This is the face half of a toy robot's head. x runs forward from the joint with the rear half, y sideways from the middle, z up from the floor.

- Rear half: meets at x = 0, 82 mm wide, z 170.5 to 239. Four 2.3 x 8 screws come from behind at (y, z) = (±18.5, 233) and (±30, 183). The wells of the lower two reach 7 mm forward of the joint.
- Visor: a curved pane 1.7 mm thick, y ±33, and on the middle line z 176 to 225, with a key 3.2 mm wide on top. It must sit flush.
- Eye unit behind the visor: reaches x = 33.4.
- Ear caps: round stubs of 13.9 mm at x = 0, z = 201.3. A key on top of each, 1.8 mm wide and 1.5 mm high, leans 5 degrees forward and sets the cap's angle.
- Crown panel: a tongue 1.4 x 9.8 mm at the top of the joint.
- Torso: its neck opening is 18.4 x 12.2 mm, with a roof whose underside lies at z = 165.85. Twelve wires pass.
- Microphone: 6 mm across, 2.7 thick, at z = 173, hearing forward.
- Drops of 0.8 m; 100,000 a year.

The half carries visor, ears, crown and microphone, and must pull straight off its mould core. It is injection moulded in ABS, 1.6 mm thick, parted at the joint with the rear half.

The visor drops into a recess 1.7 mm deep, so it lies flush. A ledge 1.5 mm thick behind its edge supports it, and a notch at the top takes the key and centres it.

Screw bosses are tied to the wall by 0.9 mm webs, thin enough to limit sink marks on the show face. The lower two start 7 mm forward of the joint, which makes them short enough to core right to the wall.

Half the neck is moulded on: a hollow stub with a flange 25 mm wide that the torso traps under its roof. No neck screw is needed, and the wires run through the middle. The microphone sits in a tube behind the chin, with a port 3 x 1.5 mm in the collar. Ear holes and the crown's slot are cut half in each shell, so they need no slide.

The model, in CadQuery:

```python
"""Head front."""

import cadquery as cq
from math import acos, atan2, copysign, cos, hypot, pi, radians, sin, tan

WALL = 1.6
DRAFT = 0.6  # bosses, ribs and bores
SKIN_DRAFT = 2  # shells, at the parting line
PLAY = 0.2
GROOVE = 0.2  # depth of the panel lines
SEAM = 0.05  # each half stands this far off its parting plane
FAR = 60  # a length that passes through any piece
HEAD_X = 3  # the joint, x = 0 here, lies this far forward of the robot's middle, from which MIC_SEAT is measured
HEAD_ROWS = ((0, 170.5, 239, 44, 33.5), (12, 170.7, 238.5, 43, 32.7), (22, 172, 236.5, 39.5, 30.3), (29, 174.5, 232.5, 35, 26.7),
             (34, 178.5, 227.5, 29.3, 22.7), (38, 184.5, 220, 20.7, 17.5), (40.3, 191, 212, 11, 10.5), (41, 195, 207.5, 6.5, 6.5))
HEAD_FULLNESS = (2.25, 3.2, 2.1, 2.5)
HEAD = tuple((-y, *r) for y, *r in HEAD_ROWS[:0:-1]) + HEAD_ROWS
PILOT = 1.8
BOSS_D = 5
SPIGOT_D, SPIGOT_L = 4.2, 1
TONGUE = 1.4  # the trims' locating tongues
WEB = 0.9
HEAD_SCREWS = ((18.5, 233), (-18.5, 233), (30, 183), (-30, 183))
HEAD_JOINTS = (0, 0, 7, 7)  # the wells reach this far into the front shell, so that its bosses can be cored to the wall
EAR_Z = 201.3
EAR_STUB = 14
EAR_LEAN = 5
EAR_RINGS = (37, 48)
CREASE_Y = 30
VISOR_HALF = ((32, 177.4, 7), (32.6, 200, 60), (32.3, 221.8, 1))
VISOR_X, VISOR_APEX = 30, cq.Vector(-10, 0, 202)  # where that outline lies, and where the visor's bevelled edges meet
VISOR_KEY = (1.6, 222, 225.2)  # half width, from z, to z: it centres the visor
LEDGE, SEAT = 3.2, 1.7  # depths under the skin of a ledge's back and of its face
CROWN_TONGUE = 10
DOOR_Z = (188, 224.7)
NECK_D, NECK_Z = 32, 168.6
NECK_STUB, NECK_FLANGE = (6, 9), (12.5, 162.8, 165.8)  # half sizes in x and y; half width, from z, to z
MIC_Z, MIC_SEAT = 173, 15.5
MIC_PORT = (3, 169.4, 170.9)  # width, from z, to z
X, Y, Z = cq.Vector(1, 0, 0), cq.Vector(0, 1, 0), cq.Vector(0, 0, 1)
AXES = {"X": X, "Y": Y, "Z": Z}


def running(lengths):
    """The running total of some lengths, from 0."""
    totals = [0]
    for length in lengths:
        totals.append(totals[-1] + length)
    return totals


def evened(rows, count):
    """Rows at even steps, on curves that pass through the given ones and never overshoot them."""
    steps = [hypot(b[0] - a[0], max(abs(v - u) for u, v in zip(a[1:], b[1:]))) for a, b in zip(rows, rows[1:])]
    rates = [[(v - u) / h for u, v in zip(a, b)] for a, b, h in zip(rows, rows[1:], steps)]
    slopes = [rates[0], *([2 * p * q / (p + q) if p * q > 0 else 0 for p, q in zip(a, b)] for a, b in zip(rates, rates[1:])), rates[-1]]
    starts, out = running(steps), []
    for i in range(count):
        s = i * starts[-1] / (count - 1)
        k = max(j for j in range(len(steps)) if starts[j] <= s)
        t, h = (s - starts[k]) / steps[k], steps[k]
        out.append([(1 + 2 * t) * (1 - t) ** 2 * a + t * (1 - t) ** 2 * h * p + t * t * (3 - 2 * t) * b + t * t * (t - 1) * h * q
                    for a, b, p, q in zip(rows[k], rows[k + 1], slopes[k], slopes[k + 1])])
    return out


def arch(along, start, end, height, fullness, lean, tip):
    """Half a section: a superellipse over the parting plane. Its flanks lean in, and its plane tips, for draft."""
    side = copysign(1, height)
    v = X + Y * (tip * side)
    middle, half, fine = (start + end) / 2, (end - start) / 2, []
    for k in range(201):
        turn = pi * (1 - cos(pi * k / 200)) / 2
        power = 2 / fullness[turn > pi / 2]
        rise = sin(turn) ** power if 0 < k < 200 else 0
        fine.append((middle + (half - lean * abs(height) * rise) * copysign(abs(cos(turn)) ** power, cos(turn)), height * rise))
    run = running(hypot(b[0] - a[0], b[1] - a[1]) for a, b in zip(fine, fine[1:]))
    points = []
    for k in range(11):
        goal = run[-1] * k / 10
        i = max(j for j in range(200) if run[j] <= goal)
        share = (goal - run[i]) / (run[i + 1] - run[i])
        across, high = (a + (b - a) * share for a, b in zip(fine[i], fine[i + 1]))
        points.append(Y * along + Z * across + v * high)
    ways = [(v * (side * way) - Z * lean).normalized() * (run[-1] / 10) for way in (1, -1)]
    return cq.Edge.makeSpline(points, tangents=ways, parameters=list(range(11)), scale=False)


def skin(inset=0.0):
    """The solid inside the head's skin, set in by inset (out, if negative)."""
    rows, sections = evened(HEAD, 23), []
    for k, row in enumerate(rows):
        before, after = rows[max(k - 1, 0)], rows[min(k + 1, len(rows) - 1)]
        growth = [way * (after[i] - before[i]) / (after[0] - before[0]) for i, way in ((1, -1), (2, 1), (3, 1), (4, 1))]
        shift = inset * sin(atan2(sum(growth), 4))
        less = [inset * hypot(1, g) - g * shift for g in growth]
        along, start, end = row[0] + shift, row[1] + less[0], row[2] - less[1]
        lean = tan(radians(SKIN_DRAFT)) * min(hypot(1, growth[0]), 2)
        tip = tan(radians(DRAFT)) * (1 - 2 * k / (len(rows) - 1))
        sections.append([arch(along, start, end, row[3] - less[2], HEAD_FULLNESS[:2], lean, tip),
                         arch(along, start, end, less[3] - row[4], HEAD_FULLNESS[2:], lean, tip)])
    ends = [cq.Face.makeFromWires(cq.Wire.assembleEdges([half, cq.Edge.makeLine(half.endPoint(), half.startPoint())]))
            for half in (*sections[0], *sections[-1])]
    loft = cq.Solid.makeLoft([cq.Wire.assembleEdges(section) for section in sections])
    sides = [face for face in loft.Faces() if face.geomType() != "PLANE"]
    return cq.Solid.makeSolid(cq.Shell.makeShell([*sides, *ends])).fix()


def mirrored(half):
    """An outline that is symmetric in its first coordinate, from the corners of one half."""
    return [*half, *((-c[0], *c[1:]) for c in half[::-1] if c[0])]


def plane_at(axis, level):
    """Sketches square to X have (y, z) as their coordinates, to Y (x, z), and to Z (x, y)."""
    name = {"X": "YZ", "Y": "XZ", "Z": "XY"}[axis]
    return cq.Plane.named(name, (AXES[axis] * level).toTuple())


def outline(axis, level, corners):
    """A closed wire square to an axis, through corners (u, v) or (u, v, radius)."""
    points, edges, ends = [cq.Vector(*c[:2]) for c in corners], [], []
    for k, corner in enumerate(corners):
        here, radius = points[k], corner[2] if len(corner) > 2 else 0
        back, on = (points[k - 1] - here).normalized(), (points[(k + 1) % len(points)] - here).normalized()
        half = acos(max(-1, min(1, back.dot(on)))) / 2
        ends.append((here + back * (radius / tan(half)), here + on * (radius / tan(half))))
        if radius:
            edges.append(cq.Edge.makeThreePointArc(ends[-1][0], here + (back + on).normalized() * (radius / sin(half) - radius), ends[-1][1]))
    edges += [cq.Edge.makeLine(a[1], b[0]) for a, b in zip(ends, ends[1:] + ends[:1]) if (a[1] - b[0]).Length > 1e-6]
    return cq.Wire.assembleEdges(edges).moved(cq.Location(plane_at(axis, level)))


def grown(corners, by):
    """The same outline, moved out all round (in, if negative)."""
    points = [cq.Vector(*c[:2]) for c in corners]
    hand, out = copysign(1, sum(a.cross(b).z for a, b in zip(points, points[1:] + points[:1]))), []
    for k, corner in enumerate(corners):
        a, b = (points[k] - points[k - 1]).normalized(), (points[(k + 1) % len(points)] - points[k]).normalized()
        moved = points[k] + (a + b).cross(Z) * (hand * by / (1 + a.dot(b)))
        radius = max(corner[2] + by * copysign(1, a.cross(b).z * hand), 0.2) if len(corner) > 2 and corner[2] else 0
        out.append((moved.x, moved.y, radius))
    return out


def prism(axis, corners, start, end, draft=0.0):
    """An outline drawn out along an axis from start to end; with draft it narrows toward the end."""
    base = outline(axis, start, corners)
    if not draft:
        return cq.Solid.extrudeLinear(base, [], AXES[axis] * (end - start))
    top = grown(corners, -abs(end - start) * tan(radians(draft)))
    return cq.Solid.makeLoft([base, outline(axis, end, top)], True)


def oblong(u0, u1, v0, v1):
    return [(u0, v0), (u1, v0), (u1, v1), (u0, v1)]


def rod(axis, at, d, start, end, draft=0.0):
    """A round pin along an axis, d across at its start; with draft it narrows toward its end."""
    base, way, length = plane_at(axis, start).toWorldCoords((*at, 0)), AXES[axis] * copysign(1, end - start), abs(end - start)
    if not draft:
        return cq.Solid.makeCylinder(d / 2, length, base, way)
    return cq.Solid.makeCone(d / 2, d / 2 - length * tan(radians(draft)), length, base, way)


def raised(height, shape):
    """Pads that stand on the skin."""
    return shape.intersect(skin(-height))


def sunk(depth, shape):
    """Cutters that reach only so far under the skin."""
    return shape.cut(skin(depth))


def post(at, top):
    """A screw boss that stands from the front wall, cored down to that wall."""
    return rod("X", at, BOSS_D, top, top + 40, -DRAFT).cut(rod("X", at, PILOT, top, top + 40, 0.5))


def spigot(at, joint):
    """The tip of a boss, which enters the well of the other half."""
    tip = rod("X", at, SPIGOT_D, joint + SEAM, joint - SEAM - SPIGOT_L, 2)
    return tip.cut(rod("X", at, PILOT, joint + SEAM, joint - 2, -1))


def web(at, toward, joint):
    """A rib that ties a boss to the wall beside it."""
    way = cq.Vector(*toward).normalized()
    a, b, half = cq.Vector(*at) + way * 1.7, cq.Vector(*at) + way * 12, way.cross(Z) * (WEB / 2)
    return prism("X", [(p.x, p.y) for p in (a - half, a + half, b + half, b - half)], joint + 0.6, joint + FAR * 0.7, -0.5)


VISOR = mirrored(VISOR_HALF)
EAR_KEY_X = EAR_STUB / 2 * sin(radians(EAR_LEAN))


def window(more=0.0):
    """A funnel through the visor's outline, widening outward all round."""
    rim = outline("X", VISOR_X, grown(VISOR, more)).translate(VISOR_APEX * -1)
    return cq.Solid.makeLoft([rim.scale(size).translate(VISOR_APEX) for size in (0.5, 1.5)], True)


def visor_key(more=0.0):
    half, low, high = VISOR_KEY
    return prism("X", grown(oblong(-half, half, low, high), more), 20, FAR)


def neck_room():
    """The inside of the collar, and the way for the wires through the stub."""
    floor = prism("X", oblong(-20, 20, NECK_Z + WALL, NECK_Z + 8), -1, 20, DRAFT)
    half_x, half_y = (size - WALL for size in NECK_STUB)
    return [floor.intersect(rod("Z", (0, 0), NECK_D - 2 * WALL, 160, 180)),
            prism("X", oblong(-half_y, half_y, NECK_FLANGE[1] - 2.5, NECK_Z + 3), -1, half_x, DRAFT)]


def head_outside():
    """The front half of the head with its ear rings and its neck, still solid."""
    flange_y, low, high = NECK_FLANGE
    lower_ring = rod("Y", (0, EAR_Z), EAR_RINGS[1], -FAR, FAR).cut(
        prism("Z", oblong(-FAR, FAR, -FAR, FAR), EAR_Z + 4, 260), prism("Y", oblong(-FAR, FAR, 150, 260), -30, 30))
    upper_rings = cq.Compound.makeCompound([rod("Y", (0, EAR_Z), EAR_RINGS[0], way * 30, way * FAR) for way in (1, -1)])
    collar = prism("X", oblong(-20, 20, NECK_Z, NECK_Z + 7), -1, 20, DRAFT).intersect(rod("Z", (0, 0), NECK_D, 160, 180))
    stub = mirrored([(flange_y, low), (flange_y, high), (NECK_STUB[1], high), (NECK_STUB[1], NECK_Z + 1)])
    creases = cq.Compound.makeCompound([
        prism("X", oblong(way * CREASE_Y - 0.3, way * CREASE_Y + 0.3, DOOR_Z[1] + 1.5, 240), -1, FAR) for way in (1, -1)])
    return (
        cq.Workplane(obj=skin())
        .union(raised(0.25, lower_ring))
        .union(raised(0.5, upper_rings))
        .union(collar)
        .union(prism("X", stub, -1, NECK_STUB[0], DRAFT))
        .cut(prism("X", oblong(-300, 300, -300, 300), SEAM, -100))
        .cut(sunk(GROOVE, creases))
    )


def head_openings():
    """For the stubs and keys of the ears, and for the crown's tongue."""
    key = oblong(EAR_KEY_X - 1.1, EAR_KEY_X + 1.1, EAR_Z, EAR_Z + EAR_STUB / 2 + 1.7)
    slot = oblong(-(TONGUE + PLAY) / 2, (TONGUE + PLAY) / 2, -CROWN_TONGUE / 2, CROWN_TONGUE / 2)
    return [*(rod("Y", (0, EAR_Z), EAR_STUB, way * 36, way * 46) for way in (1, -1)),
            *(prism("Y", key, way * 36, way * 46) for way in (1, -1)), prism("Z", slot, 234, 244)]


def head_bosses():
    """In the front shell, each tied to the wall beside it."""
    return [part for at, joint in zip(HEAD_SCREWS, HEAD_JOINTS)
            for part in (post(at, joint + SEAM * bool(joint)), web(at, (at[0], at[1] - EAR_Z), joint))]


def mic_port():
    width, low, high = MIC_PORT
    return prism("X", oblong(-width / 2, width / 2, low, high), MIC_SEAT - HEAD_X + 1, NECK_D / 2 + 1)


ledge = sunk(LEDGE, window(1.5))
seat = MIC_SEAT - HEAD_X
mic_tube = rod("X", (0, MIC_Z), 8.5, seat - 3, 36, -DRAFT).cut(rod("X", (0, MIC_Z), 5.4, seat - 4, 37, 1))
cavity = skin(WALL).fuse(*neck_room()).clean().cut(ledge, mic_tube, *head_bosses()).clean()

shell = head_outside().cut(cavity)
for at, joint in zip(HEAD_SCREWS, HEAD_JOINTS):
    shell = shell.union(spigot(at, joint))
shell = shell.cut(sunk(SEAT, window().fuse(visor_key(0.15)))).cut(window(-2.5))
for opening in head_openings():
    shell = shell.cut(opening)
shell = (
    shell.cut(rod("X", (0, MIC_Z), 6.1, seat, 0, -0.5))
    .cut(rod("X", (0, MIC_Z), 5.5, seat - 1, seat + 2.2, 1))
    .cut(mic_port())
)

result = shell
```
